The rod carries a small air cylinder's force from the piston to the load. Distances run from the piston's front face, outward positive.

- Piston: 6.5 mm bore, 13.7 mm long, clamped by an M6 nut 5.2 mm high at 2.5 kN. Nothing may reach below -20.8 mm.
- Bush: 10 mm bore. The rod seal beside it has a least bore of 9.4 mm and is slid on from the piston end.
- With the rod in, the cap's outer face lies at 52.9 mm; stroke is 40 mm.
- Load fitting: M10 x 1.25 female, needing 10 mm of thread beyond a 5 mm lock nut. A spanner must hold the rod meanwhile, even with the rod in.
- 491 N push, 412 N pull, 15 N sideways at the tip.
- Dusty indoor air; 20,000 a year.

Stainless 303 suits a bare sliding rod that has two turned and threaded ends. The running length is ground to 9.96 mm and polished.

At the piston end, a 6.47 mm seat centres the piston and an M6 thread takes the nut; 2.5 kN on 20.1 mm² is 124 MPa. The stem ends at -20.5 mm. The shoulder is only 8.8 mm across, so that a 15° cone, 2.2 mm long, can open the seal from below its 9.4 mm bore.

The spanner flats are 8 mm across and start at 53.4 mm, 0.5 mm outside the cap with the rod in. That is 0.7 mm from the seal's edge, so they stay clear of it in normal stops. They start on a collar turned down to 9.7 mm.

A neck of 8.2 mm gives the outer thread its run-out. At 491 N it sees 9 MPa. The thread is 18.1 mm long with its tip chamfer: 5 mm for the lock nut and 11.9 mm of full thread for the fitting.

CAD program (CadQuery, mm):

```python
"""Piston rod."""

from math import tan, radians
import cadquery as cq

STROKE = 40
BARREL_L = 54.5
LEAD_ANGLE = 15
CAP_L, BREAK = 12.5, 0.2
FLANGE_L = 1
GROOVE_W = 3.5
LAND_L = 0.8
MAGNET_L = 2
GUIDE_L = 3
END_PLAY = 0.1  # of magnet and guide ring, so that the nut clamps the hub alone
ROD_D = 10
ROD_PLAY = 0.04
COLLAR_OUT, THREAD_L, TIP = 5.5, 22, 1.2
COLLAR_D, COLLAR_L, FLATS_AF, FLATS_L = 9.7, 5, 8, 7
NECK_D, NECK_L, NECK_ANGLE = 8.2, 3, 25
SHOULDER_D = 8.8  # start of the lead-in for the rod seal
STEM_D = 6
STEM_L = 20.5
STEM_TIP = 0.7
STEM_FIT_D, STEM_FIT_L, STEM_PLAY, STEM_LEAD = 6.5, 11.3, 0.03, 0.4  # seat of the piston
HEEL_Z = FLANGE_L + GROOVE_W
DISC_L = HEEL_Z + LAND_L
HALF_L = DISC_L + MAGNET_L + END_PLAY
GUIDE_HALF_L = DISC_L + GUIDE_L
PISTON_L = HALF_L + GUIDE_HALF_L - MAGNET_L
STAND_OFF = (BARREL_L - STROKE - PISTON_L) / 2  # from a joint face to the top of its bumper
COLLAR_Z = STAND_OFF + CAP_L + STROKE + COLLAR_OUT
ROD_L = COLLAR_Z + THREAD_L
CONE_L = (COLLAR_D - NECK_D) / 2 / tan(radians(NECK_ANGLE))
ROD_LEAD_L = (ROD_D - ROD_PLAY - SHOULDER_D) / 2 / tan(radians(LEAD_ANGLE))
THREAD_Z = COLLAR_Z + NECK_L + (ROD_D - NECK_D) / 2


def half_section(*points):
    """A closed (radius, z) outline, ready to revolve about z."""
    return cq.Workplane("XZ").polyline(points).close()


stem, rod, neck = STEM_D / 2, ROD_D / 2, NECK_D / 2
seat = (STEM_FIT_D - STEM_PLAY) / 2
piston_rod = half_section(
    (0, -STEM_L), (stem - STEM_TIP, -STEM_L), (stem, STEM_TIP - STEM_L),
    (stem, -STEM_FIT_L), (seat, STEM_LEAD - STEM_FIT_L), (seat, 0),
    (SHOULDER_D / 2, 0), (rod - ROD_PLAY / 2, ROD_LEAD_L), (rod - ROD_PLAY / 2, COLLAR_Z - COLLAR_L - BREAK),
    (COLLAR_D / 2, COLLAR_Z - COLLAR_L), (COLLAR_D / 2, COLLAR_Z),
    (neck, COLLAR_Z + CONE_L), (neck, COLLAR_Z + NECK_L),
    (rod, THREAD_Z), (rod, ROD_L - TIP), (rod - TIP, ROD_L), (0, ROD_L),
).revolve(360, (0, 0, 0), (0, 1, 0))

flats = (
    cq.Workplane("XY", origin=(0, 0, COLLAR_Z - COLLAR_L))
    .rarray(FLATS_AF + ROD_D, 1, 2, 1)
    .rect(ROD_D, ROD_D)
    .extrude(FLATS_L)
)

result = piston_rod.cut(flats)
```
